Owners set the mower's cutting height with this part, under a hatch on top. It turns 294° from 25 to 55 mm of height, and they should be able to read each millimetre from it.

Heights are above the lid, on the shaft's axis. The shaft is round, 10 mm, up to 8 mm. From there to 19.5 mm it is 9 mm with a flat, 7.5 mm across, and it has a 2.2 mm pilot in its end. Round it the lid has a collar of 13.3 mm bore, 4 mm high. An O-ring of 2 mm cord lies in the collar with its top at 3 mm, and must not climb out.

A panel with a 68 mm hole surrounds the place between 14.5 and 17 mm. It belongs to the floating body and shifts up to 5 mm any way without touching. A groove in the panel, beside the hole, is the index for reading the height. At 40 mm the shaft's flat stands 2.1° counterclockwise of it, seen from above; turning clockwise raises the cutter. The hatch leaves 38 mm of height.

Expect up to 0.8 N m, wet hands and some rain. Yearly: 30,000.

Wet fingers need something to push against, so two blocks stand 13 mm above the dial, 27 mm apart. For 0.8 N m each takes 0.8 / 0.027 = 30 N. Their tops lie 35 mm above the lid, under the hatch.

The dial is 50 mm across. In the panel's 68 mm hole that leaves nearly 4 mm with the body shifted fully. On its edge, 294° / 30 = 9.8° per millimetre gives marks about 4 mm apart, easy to tell apart. There are 31, cut 0.4 mm deep so that they can't rub off like print, and every fifth is long. Without figures owners can't tell 30 mm from 45 except by counting from an end, so the seven long marks carry the figures 25 to 55, 2.5 mm high and 0.4 mm deep. They rise counterclockwise, because turning clockwise raises the cutter, and stand upright for a reader on the index's side: 40 on top of the block beside its mark, the others just inside theirs.

Inside, a hub takes the shaft's flat, and one small screw holds it from above. The hub reaches 0.4 mm into the collar and ends 0.6 mm over the O-ring: it keeps the ring in without pressing on it.

ABS is enough for a part shaded by a hatch, and it moulds with a good face. The wall is 2.5 mm.

CAD program (FreeCAD, mm):

```python
"""Knob. Its hub reaches into the lid's collar and keeps the O-ring there. The lid's top, from which the brief measures, is at z = 178."""

import math
import FreeCAD as App
import Part
from FreeCAD import Vector

WALL = 2.5
DRAFT = 1
SMALL_CLEAR_D = 3.3
CORNER_R = 1.2
DOME = (-62, 272, 148, 178)
LID_COLLAR = 4
CUT_Z = 40
LIFT = 15
GUIDE_Y = 48
LEAD_PITCH = 3
MODULE = 1
PINION = 16
WHEEL = 56
KNOB_RATIO = (WHEEL / PINION) ** 2
KNOB_RANGE = LIFT / LEAD_PITCH / KNOB_RATIO * 360  # each way: the whole height lies within one turn
KNOB_AT = (20, 0)
KNOB_D = 50
KNOB_Z = (183, 200, 213)
KNOB_SHAFT_D = 10
FIGURE_R = (18.4, 17)  # from the axis to the middle of the figures on the dial, and of those on the block
STROKE = (1.05, 0.4)  # length between the middles of its neighbours, and width: the figures are 2.5 high
STROKES = [(0, 1), (-0.5, 0.5), (0.5, 0.5), (0, 0), (-0.5, -0.5), (0.5, -0.5), (0, -1)]  # their middles, in lengths; those at the sides stand upright
DIGITS = {"0": (0, 1, 2, 4, 5, 6), "2": (0, 2, 3, 4, 6), "3": (0, 2, 3, 5, 6), "4": (1, 2, 3, 5), "5": (0, 1, 3, 5, 6)}
Z_AXIS = Vector(0, 0, 1)


def slope(degrees):
    return math.tan(math.radians(degrees))


def rod(x, y, d, first, last, draft=0.0):
    """An upright round of diameter d at the height first; a positive draft widens it toward last."""
    height, base, way = abs(last - first), Vector(x, y, first), Vector(0, 0, last - first)
    if draft:
        return Part.makeCone(d / 2, d / 2 + height * slope(draft), height, base, way)
    return Part.makeCylinder(d / 2, height, base, way)


def rounded(length, width, radius, at):
    """A rectangle with round corners, as a wire about the point at."""
    x, y = length / 2 - radius, width / 2 - radius
    middles = [(x, y), (-x, y), (-x, -y), (x, -y)]
    arcs = [Part.makeCircle(radius, at + Vector(mx, my, 0), Z_AXIS, 90 * k, 90 * k + 90) for k, (mx, my) in enumerate(middles)]
    edges = []
    for arc, following in zip(arcs, arcs[1:] + arcs[:1]):
        start, end = arc.valueAt(arc.LastParameter), following.valueAt(following.FirstParameter)
        edges += [arc, Part.makeLine(start, end)]
    return Part.Wire(edges)


def pad(x, y, length, width, radius, first, last, draft):
    """An upright block with round corners, of the given size at the height first; a positive draft widens it toward last."""
    more = abs(last - first) * slope(draft)
    return Part.makeLoft([
        rounded(length, width, radius, Vector(x, y, first)),
        rounded(length + 2 * more, width + 2 * more, radius + more, Vector(x, y, last)),
    ], True, True)


def inside_corners(part):
    """The knob's sharp inside corners: round the blocks' feet, under the blocks' tops, and under the dial at its wall and hub."""
    low, face, top = KNOB_Z
    edges = []
    for edge in part.Edges:
        def level(z):
            return all(abs(v.Z - z) < 0.01 for v in edge.Vertexes)

        r = math.hypot(edge.Vertexes[0].X, edge.Vertexes[0].Y)
        foot = level(face) and r < KNOB_D / 2 - 1
        under_dial = level(face - WALL) and abs(r - 13.5) > 5  # not the openings into the blocks
        if foot or under_dial or level(top - WALL):
            edges.append(edge)
    return edges


def d_hole(d, across, first, last, draft):
    """A round with one flat toward +x, narrowing toward last."""
    flat, less = across - d / 2, (last - first) * slope(draft)
    side = Part.makePolygon([
        Vector(-d, -d, first),
        Vector(flat, -d, first),
        Vector(flat - less, -d, last),
        Vector(-d, -d, last),
        Vector(-d, -d, first),
    ])
    return rod(0, 0, d, first, last, -draft).common(Part.Face(side).extrude(Vector(0, 2 * d, 0)))


def double_gear_at():
    """As far from the knob as from the lead screw: one centre distance."""
    a, b, reach = Vector(*KNOB_AT, 0), Vector(0, GUIDE_Y, 0), MODULE * (PINION + WHEEL) / 2
    across = Vector((b - a).y, -(b - a).x, 0).normalize() * math.sqrt(reach ** 2 - (b - a).Length ** 2 / 4)
    at = (a + b) * 0.5 + across
    return at.x, at.y


def knob_body(depth):
    low, face, top = KNOB_Z
    dial = rod(0, 0, KNOB_D - 2 * depth, face - depth, low - depth, 2)
    blocks = [pad(way * 13.5, 0, 12 - 2 * depth, 10 - 2 * depth, 4 - depth, top - depth, face - 3, 3) for way in (-1, 1)]
    return dial.multiFuse(blocks).removeSplitter()


def gear_turns():
    """How far output, double and input gear are turned so that their teeth mesh."""
    def toward(a, b):
        return math.degrees(math.atan2(b[1] - a[1], b[0] - a[0]))

    screw, double = (0, GUIDE_Y), double_gear_at()
    turn = toward(double, screw)
    lag = (turn - toward(double, KNOB_AT)) * PINION / WHEEL
    return turn + 180 + 180 / PINION, turn, (toward(KNOB_AT, double) + 180 / WHEEL - lag) % (360 / WHEEL)


def figures(number):
    """A number of two digits, upright about the origin, 0.4 deep each way."""
    length, width = STROKE
    strokes = []
    for digit, aside in zip(str(number), (-1, 1)):
        for x, y in [STROKES[k] for k in DIGITS[digit]]:
            dx, dy = (width, length + width) if x else (length + width, width)
            strokes.append(Part.makeBox(dx, dy, 0.8, Vector(x * length + aside - dx / 2, y * length - dy / 2, -0.4)))
    return strokes[0].multiFuse(strokes[1:]).removeSplitter()


(low, face, top), hub = KNOB_Z, DOME[3] + LID_COLLAR - 0.4
turn = gear_turns()[2]

knob = knob_body(0).cut(knob_body(WALL)).removeSplitter()
knob = knob.fuse(rod(0, 0, KNOB_SHAFT_D + 2.8, hub, face - 1, DRAFT)).removeSplitter()
knob = knob.makeFillet(CORNER_R, inside_corners(knob))
knob = knob.cut(d_hole(KNOB_SHAFT_D - 0.9, KNOB_SHAFT_D - 2.4, low + 3, face - WALL, DRAFT / 2))
knob = knob.cut(rod(0, 0, SMALL_CLEAR_D, low, face))
knob = knob.cut(rod(0, 0, KNOB_SHAFT_D + 0.3, hub, low + 3, -DRAFT / 2))

marks = []
for k in range(-LIFT, LIFT + 1):  # a tick for each millimetre of height from 25 to 55, every fifth long
    length = 2 if k % 5 else 4
    tick = Part.makeBox(length, 1, 0.8, Vector(KNOB_D / 2 - 0.8 - length, -0.5, face - 0.4))
    tick.rotate(Vector(0, 0, 0), Z_AXIS, k * KNOB_RANGE / LIFT - turn)
    marks.append(tick)
for k in range(-LIFT, LIFT + 1, 5):  # the long ticks' figures, upright as seen from the index's side; 40 stands on its block
    at = Vector(FIGURE_R[0], 0, face) if k else Vector(FIGURE_R[1], 0, top)
    around = App.Placement(Vector(0, 0, 0), App.Rotation(Z_AXIS, k * KNOB_RANGE / LIFT - turn))
    place = around * App.Placement(at, App.Rotation(Z_AXIS, 90))
    marks.append(figures(CUT_Z + k).transformed(place.toMatrix()))

result = knob.cut(marks).removeSplitter()
Part.show(result)
```
